Staff set the angle of the trainer's thigh collar by turning a hand grip at its pivot. The grip also keeps the pivot together.

The datum is the outer face of a plastic pivot block. A steel rod, 16 mm in diameter, comes through it and stands 40 mm proud. A wave spring washer, 24 mm outside and 1 mm high when fitted, lies on the face and pushes outward with 130 N. The grip must hold it compressed. A 4 × 24 mm dowel pin crosses the rod 29 mm from the face and fixes the grip to it.

This is the widest point of the whole machine, which has to pass doorways, so stay within 100 mm of the face. Bare hands and trouser legs touch it, and disinfectant is wiped over it daily. Expect 600 a year.

Its work is light. The spring's 130 N reaches the pin over 3.9 mm in each of two walls, a pressure of 130 / (4 × 7.8) = 4 MPa. A firm twist of the hand, say 3 N m, does more: the pin's two bearing lengths lie 20.1 mm apart, middle to middle, so each takes 3000 / 20.1 = 149 N, or 149 / (4 × 3.9) = 10 MPa. The two act at right angles and together stay below 11 MPa, while acetal yields at about 60 MPa. Plastic is ample, and acetal turns cleanly, stands wiping with alcohol or quaternary ammonium and is not cold to the hand. Chlorine bleach attacks it, so the cleaning instructions must rule that out.

The grip is a plain cylinder, 26 mm in diameter and 68 mm long, enough for most of a hand. It ends 69 mm from the block, well inside the limit. The diameter covers the 24 mm spring, which bears on the flat inner end.

A blind bore of 16.2 mm slips over the rod. It is 40 mm deep, and the rod enters 39 mm because of the spring, so the rod never bottoms and the spring stays in charge. The outer end is left solid and rounded to 3 mm, so it does not catch clothing. A 4 mm cross hole, 28 mm from the inner end, takes the pin, whose 24 mm length stays below the surface.

The part in build123d (millimetres):

```python
"""Collar grip. z = 0 is its inner end, 1 mm out from the block's face, and z points outward."""

import math
from build123d import *

CROSS_ROD_Y = 277
LINK = 25.4
LINK_WALL = 2
SLIDER = 20.637
FRICTION = (16.2, 28, 1)
GRIP_PIN = 28


def facing(origin, way, across=None):
    return Plane(origin, x_dir=across, z_dir=way).location


def rounded(points, radii, closed=False):
    """Lines through the points, joined by arcs."""
    points, ends, edges = [Vector(p) for p in points], [], []
    for k, p in enumerate(points):
        a, b = (points[k - 1] - p).normalized(), (points[(k + 1) % len(points)] - p).normalized()
        if not radii[k] or not closed and k in (0, len(points) - 1):
            ends.append((p, p, None))
            continue
        half = math.radians(a.get_angle(b)) / 2
        reach, middle = radii[k] / math.tan(half), p + (a + b).normalized() * radii[k] * (1 / math.sin(half) - 1)
        ends.append((p + a * reach, p + b * reach, middle))
    for k, (start, end, middle) in enumerate(ends):
        if middle is not None:
            edges.append(Edge.make_three_point_arc(start, middle, end))
        if closed or k < len(ends) - 1:
            edges.append(Edge.make_line(end, ends[(k + 1) % len(ends)][0]))
    return edges


def shifted(points, by, closed=False):
    """The corners of a line moved to its left, with the radii that go with them."""
    flat, out = [Vector(p[:2]) for p in points], []
    for k, p in enumerate(flat):
        a, b = (p - flat[k - 1]).normalized(), (flat[(k + 1) % len(flat)] - p).normalized()
        if not closed:
            a, b = (b if k == 0 else a), (a if k == len(flat) - 1 else b)
        q = p + Vector(-a.Y - b.Y, a.X + b.X) * (by / (1 + a.dot(b)))
        radius = points[k][2] if len(points[k]) > 2 else 0
        out.append((q.X, q.Y, max(radius - math.copysign(1, a.cross(b).Z) * by, 0) if radius else 0))
    return out


def outline(points, inset=0):
    """A face with these corners, set in all round."""
    area = sum(a[0] * b[1] - b[0] * a[1] for a, b in zip(points, [*points[1:], points[0]]))
    points = shifted(points if area > 0 else points[::-1], inset, closed=True)
    return Face(Wire(rounded([p[:2] for p in points], [p[2] for p in points], closed=True)))


def revolved(points):
    with BuildPart() as part:
        revolve(Plane.XZ * outline(points), Axis.Z)
    return part.part


def drill(at, way, d, depth, point=False):
    """The room that a drill takes, from at along way."""
    tip = [(0, depth + 0.3 * d)] if point else [(0, depth)]
    return facing(at, way) * revolved([(0, 0), (d / 2, 0), (d / 2, depth), *tip])


BRIDGE_Y = CROSS_ROD_Y + FRICTION[2]
REACH_Y = BRIDGE_Y + LINK + FRICTION[2]
SLIDER_Y = REACH_Y + LINK - LINK_WALL - SLIDER
BLOCK_T = 32
BLOCK_WALL = 3.5
BLOCK_Y = SLIDER_Y + SLIDER + BLOCK_WALL - BLOCK_T
THIGH_ROD_D, THIGH_ROD_Y, THIGH_GRIP = 16, (BLOCK_Y - 8, BLOCK_Y + BLOCK_T + 40), (26, 68)


def collar_grip_blank():
    (d, length), bore, deep = THIGH_GRIP, THIGH_ROD_D / 2 + 0.1, THIGH_ROD_Y[1] - BLOCK_Y - BLOCK_T
    return revolved([(bore, 0), (d / 2, 0), (d / 2, length, 3), (0, length), (0, deep), (bore, deep)])


with BuildPart() as part:
    add(collar_grip_blank())
    add(drill((-20, 0, GRIP_PIN), (1, 0, 0), 4, 40), mode=Mode.SUBTRACT)

result = part.part
```
